This is the outer wall of a picking robot's leg. It carries two wheels and their motors, and covers the chains.

Datum: the leg plate's outer face, the floor, and the leg's middle.
- Axles: ±410 along, 202 up. Housing spigot 74, four M8 on 92, at 45°.
- Motors: ±87.3 along, 281 up. Spigot 80, four M8 on 120, at 45° to the line from motor to axle. Each must shift 2 mm toward its axle and 13 away, to set the chain.
- Spacers 58 long, tapped M8: ±235/350, ±345/137, ±400/300, ±620/372.
- Posts, 58 deep: ±484, M8 at 140, 202, 264 and 400.
- Leg plate's lower edge: 190 up to ±195, 115 from ±255 to ±495, then rising to 258 at ±630. Its slopes between ±195 and ±255 carry flanges of their own, which reach 57.5 out.
- Mudguard's underside: 417 up. Tyres begin 69 out. Keep 50 off the floor.

Each wheel brings 755 N upward, 63 mm outside this wall, and 600 N sideways at the floor. Wet soil; 100 a year.

Each wheel tips its housing with 755 x 0.063 + 600 x 0.202 = 169 N m. On four screws at 45° on 92 mm, that is 169/0.065/2 = 1.3 kN a screw, straight into the wall. I take 4 mm S355, laser-cut and folded, and screw it to the nearby posts as well as the spacers.

The wall stands on the 58 mm spacers, so its outer face is 62 mm out and clears the tyres by 7. Flanges along the two slanted ends and the middle arch reach back to within 0.5 mm of the leg plate, to keep fingers and soil from the chains. The wall goes down to 76 mm, and the two bottom flanges slope up from there toward the leg plate's edge at 115.

The flanges alone don't keep fingers out. Each bottom flange stops square, 18 mm short of the wall's corners, which by itself leaves a hole of about 58 x 58 mm at its inner end and one 33 to 62 mm wide and 58 deep at its outer end, where the chain runs less than 50 mm above. Each end of the arch would keep a 12 mm slot. So six angles of 4 mm plate close these places, welded in ahead of the coating. They leave no gap over 4 mm, and the 3 mm slits at the bottom flanges' ends let water out.

Motor pilots and screws sit in slots along the chain's line, 15 mm long between centres. Two 20 mm holes pass the motor cables. It is brushed and powder-coated.

CAD program (build123d, mm):

```python
"""Chain case.

x points out from the robot's middle, so the leg plate's outer face is at x = 269; y runs along from the leg's middle, and z up from the floor.
"""

import math
from collections import Counter, namedtuple
from build123d import *

SHEET = 3
THICK_SHEET = 4
RIVET_HOLE = 5.2
EDGE_BREAK = 0.3  # on the cut edges, for the hands and for the coat
LEG_X = 266  # inner face of a leg
LEG_OUT = LEG_X + SHEET
FOOT_Z = 258
FLOOR_Z = 420  # top of the mudguard
FENDER_Z = FLOOR_Z - SHEET
BELLY_Z = 375
CASE_X = 331  # outer face of a chain case
KEEL_Z, CASE_LOW_Z, ARCH_Z = 115, 68, 190
LEG_TOE_Y, LEG_HEEL_Y, ARCH_Y, LEG_ANKLE_Y = 495, 255, 195, 630
AXLE_Y = 410
AXLE_Z = 202
HOUSING_D = 74
HOUSING_PCD = 92
MOTOR_Y, MOTOR_Z, MOTOR_PILOT, MOTOR_PCD = 87.3, 281, 80, 120  # for a chain of 72 links
TAKE_UP = (2, 13)  # the motor slides in slots, toward its axle and away from it: 2.8 % of chain wear
CHAIN_LEAN = math.degrees(math.atan2(MOTOR_Z - AXLE_Z, AXLE_Y - MOTOR_Y))
SPACER_AT = [(400, 300), (345, 137), (620, 372), (235, 350)]
LEG_POST_Y = 484
LEG_POST_ROWS = (140, 202, 264)
CASE_PORT = (170, 380)
PORT_D = 20
KEEL_GAP = 18  # a bottom flange stops this far short of the wall's corners
CORNER_GAP = 3  # beside the corner angles: too narrow for a finger, and it drains the case
X, Y, Z = Vector(1, 0, 0), Vector(0, 1, 0), Vector(0, 0, 1)
DOWN = (Align.CENTER, Align.CENTER, Align.MAX)
CLEARANCE = {2.2: 2.4, 2.5: 2.9, 2.9: 3.4, 3: 3.4, 4: 4.5, 5: 5.5, 6: 6.6, 8: 9, 10: 11, 12: 13.5}
WASHER = {4: (4.3, 9, 0.8), 8: (8.4, 16, 1.6)}  # ISO 7089
Row = namedtuple("Row", "kind d length out points")


def ends(points):
    return [(x, s * y, z) for x, y, z in points for s in (1, -1)]


def moved(row, at):
    return row._replace(out=(at * Pos(row.out)).position - at.position, points=[tuple((at * Pos(p)).position) for p in row.points])


def ring(pcd, count, z, start=0, about=(0, 0)):
    turns = [math.radians(start + 360 * k / count) for k in range(count)]
    return [(about[0] + pcd / 2 * math.cos(a), about[1] + pcd / 2 * math.sin(a), z) for a in turns]


def mirrored(spots):
    return [(s * x, z) for x, z in spots for s in (1, -1)]


SPACER_OUTER = Row("Button screw", 8, 16, X, ends([(CASE_X, y, z) for y, z in SPACER_AT]))
POST_OUTER = Row("Button screw", 8, 16, X, [(CASE_X, -LEG_POST_Y, z) for z in (*LEG_POST_ROWS, 400)])


def both_ends(row):
    """A row of the right leg, with its mirror image at the far end."""
    return row._replace(points=ends(row.points))


def on_case(y, z):
    """A frame on the right chain case's outer face, with z pointing out."""
    return Plane((CASE_X, y, z), x_dir=Y, z_dir=X).location


def motor_seat(s):
    """A wheel motor's flange, square to its chain."""
    return on_case(s * MOTOR_Y, MOTOR_Z) * Rot(0, 0, -s * CHAIN_LEAN)


def slot_middle(s):
    return motor_seat(s) * Pos(s * (TAKE_UP[0] - TAKE_UP[1]) / 2, 0, 0)


HOUSING_SCREWS = Row("Cap screw", 8, 14, -Z, ring(HOUSING_PCD, 4, -THICK_SHEET, 45))
MOTOR_SCREWS = Row("Cap screw", 8, 16, -Z, ring(MOTOR_PCD, 4, -THICK_SHEET - WASHER[8][2], 45))


def seats(row, depth=0):
    return [Plane(Vector(p) - row.out * depth, z_dir=row.out).location for p in row.points]


def bore(row, d, start, end):
    """A round hole under each fastener of the row, between two depths below its head."""
    with Locations(*seats(row, start)):
        Cylinder(d / 2, end - start, align=DOWN, mode=Mode.SUBTRACT)


def clear(*rows):
    for row in rows:
        bore(row, RIVET_HOLE if row.kind == "Rivet" else CLEARANCE[row.d], 0, row.length + 1)


def block(x0, x1, y0, y1, z0, z1, mode=Mode.ADD):
    with Locations((min(x0, x1), min(y0, y1), min(z0, z1))):
        Box(abs(x1 - x0), abs(y1 - y0), abs(z1 - z0), align=Align.MIN, mode=mode)


def slab(plane, outline, t, mode=Mode.ADD):
    with BuildSketch(plane) as section:
        Polygon(*outline, align=None)
    extrude(section.sketch, t, dir=plane.z_dir, mode=mode)


def symmetric(half):
    """A closed outline from its right half, listed from the bottom up."""
    return half + [(-a, b) for a, b in reversed(half)]


def fold(web, a, b, height, t=SHEET, angle=90, back=False, gap=0, relief=8, wing=0):
    """A flange on the edge from a to b of the sheet that stands on the plane web and lies left of that edge.

    It rises along the plane's normal, or against it if back; the inside radius is one thickness. gap keeps it short
    of the edge's ends, relief frees the bend there, and wing lets the flat of the flange run on past the bend.
    """
    start, end = (web.from_local_coords((*p, t * back)) for p in (a, b))
    along = (end - start).normalized()
    start, end = start + along * gap, end - along * gap
    frame = Plane(end if back else start, x_dir=web.z_dir.cross(along), z_dir=-along if back else along)
    length, turn = (end - start).length, math.radians(angle)
    setback = 2 * t * math.tan(turn / 2)
    arc = lambda r, f: (setback - r * math.sin(f * turn), 2 * t - r * math.cos(f * turn))
    leg = lambda r, s: (arc(r, 1)[0] - s * math.cos(turn), arc(r, 1)[1] + s * math.sin(turn))
    with Locations(frame):
        block(0, setback, 0, t, 0, length, Mode.SUBTRACT)
        for z in (-relief, length):
            block(-1, setback + 1, 0, t, z, z + relief, Mode.SUBTRACT)
    with BuildSketch(frame) as section:
        with BuildLine():
            ThreePointArc(arc(t, 0), arc(t, 0.5), arc(t, 1))
            Polyline(arc(t, 1), leg(t, height - setback), leg(2 * t, height - setback), arc(2 * t, 1))
            ThreePointArc(arc(2 * t, 1), arc(2 * t, 0.5), arc(2 * t, 0))
            Line(arc(2 * t, 0), arc(t, 0))
        make_face()
    extrude(section.sketch, length, dir=frame.z_dir)
    if wing:
        slab(frame.offset(-wing), [leg(t, 1), leg(t, height - setback), leg(2 * t, height - setback), leg(2 * t, 1)], length + 2 * wing)


def break_edges(sheet, t=SHEET):
    """What the brush takes off a panel's outline and windows, on both sides; round holes stay square for their fasteners."""
    skin = [face for face in sheet.faces() if face.area > t * face.outer_wire().length / 2]  # a cut face is only one thickness wide
    borders = Counter(edge for face in skin for wire in face.wires() if wire.edges().filter_by(GeomType.LINE) for edge in wire.edges())
    chamfer([edge for edge, faces in borders.items() if faces == 1], EDGE_BREAK)


LEG_SLOPE = (LEG_ANKLE_Y - LEG_TOE_Y) / (FOOT_Z - KEEL_Z)
ARCH_SLOPE = (LEG_HEEL_Y - ARCH_Y) / (ARCH_Z - KEEL_Z)
brushed = True

wall = Plane.YZ.offset(CASE_X - THICK_SHEET)
depth, rise = CASE_X - LEG_OUT - 0.5, KEEL_Z - CASE_LOW_Z
toe, heel = (LEG_TOE_Y - rise * LEG_SLOPE, CASE_LOW_Z), (LEG_HEEL_Y + rise * ARCH_SLOPE, CASE_LOW_Z)
shin_z = BELLY_Z + 10
shin = (LEG_TOE_Y + (shin_z - KEEL_Z) * LEG_SLOPE, shin_z)
flip = lambda p: (-p[0], p[1])
with BuildPart() as case:
    with BuildSketch(wall):
        Polygon(*symmetric([(ARCH_Y, ARCH_Z), heel, toe, shin, (shin[0], FENDER_Z)]), align=None)
        with Locations(*mirrored([(AXLE_Y, AXLE_Z)])):
            Circle(HOUSING_D / 2 + 0.15, mode=Mode.SUBTRACT)
        for s in (1, -1):
            with Locations(Pos(*tuple(slot_middle(s).position)[1:]) * Rot(0, 0, -s * CHAIN_LEAN)):
                SlotCenterToCenter(sum(TAKE_UP), MOTOR_PILOT + 0.6, mode=Mode.SUBTRACT)
                with Locations(*[p[:2] for p in MOTOR_SCREWS.points]):
                    SlotCenterToCenter(sum(TAKE_UP), CLEARANCE[MOTOR_SCREWS.d], mode=Mode.SUBTRACT)
        with Locations(*mirrored([CASE_PORT])):
            Circle(PORT_D / 2, mode=Mode.SUBTRACT)
    extrude(amount=THICK_SHEET)
    for a, b, gap in ((toe, shin, 22), (flip(shin), flip(toe), 22), (flip((ARCH_Y, ARCH_Z)), (ARCH_Y, ARCH_Z), 9)):
        fold(wall, a, b, depth, THICK_SHEET, back=True, gap=gap, relief=gap + 5)
    for s in (1, -1):  # trims the slanted ends' flanges to the slope of the bottom ones
        flange = Plane((CASE_X, s * toe[0], toe[1]), x_dir=-X, z_dir=(0, s, -LEG_SLOPE))
        slab(flange.offset(-THICK_SHEET - 0.5), [(u, s * v) for u, v in ((22, 0), (22, 9), (depth + 1, rise * math.hypot(1, LEG_SLOPE)), (depth + 1, 0))], THICK_SHEET + 1, Mode.SUBTRACT)
    keel = math.degrees(math.atan2(depth, rise))
    for a, b in ((heel, toe), (flip(toe), flip(heel))):
        fold(wall, a, b, math.hypot(depth, rise) - 3, THICK_SHEET, 180 - keel, back=True, gap=KEEL_GAP, relief=30)
    clear(SPACER_OUTER, both_ends(POST_OUTER), both_ends(moved(HOUSING_SCREWS, on_case(AXLE_Y, AXLE_Z))))
    if brushed:
        break_edges(case, THICK_SHEET)
    inner, face = LEG_OUT + CORNER_GAP, CASE_X - THICK_SHEET
    for s in (1, -1):  # angles of the same plate, welded in at the flanges' ends to keep fingers from the chains
        for end, far, out in ((heel[0] + KEEL_GAP, LEG_HEEL_Y + 2, -1), (toe[0] - KEEL_GAP, LEG_TOE_Y - 3, 1)):
            near = end + out * CORNER_GAP
            block(inner, face, s * near, s * far, KEEL_Z, KEEL_Z + THICK_SHEET)  # level with the leg plate's edge
            cheek = Plane.XZ.offset(-s * (near + out * THICK_SHEET / 2) - THICK_SHEET / 2)
            slab(cheek, [(inner, KEEL_Z), (face - 12, 80), (face, 80), (face, KEEL_Z)], THICK_SHEET)  # down across the bottom flange's open end
        for x, height in ((inner, THICK_SHEET), (face - THICK_SHEET, 14)):  # over the leg plate's own flange, and behind the notch at the arch's bend
            block(x, face, s * (ARCH_Y - 9 + CORNER_GAP), s * (ARCH_Y + 11), ARCH_Z + 1, ARCH_Z + 1 + height)

result = case.part
```
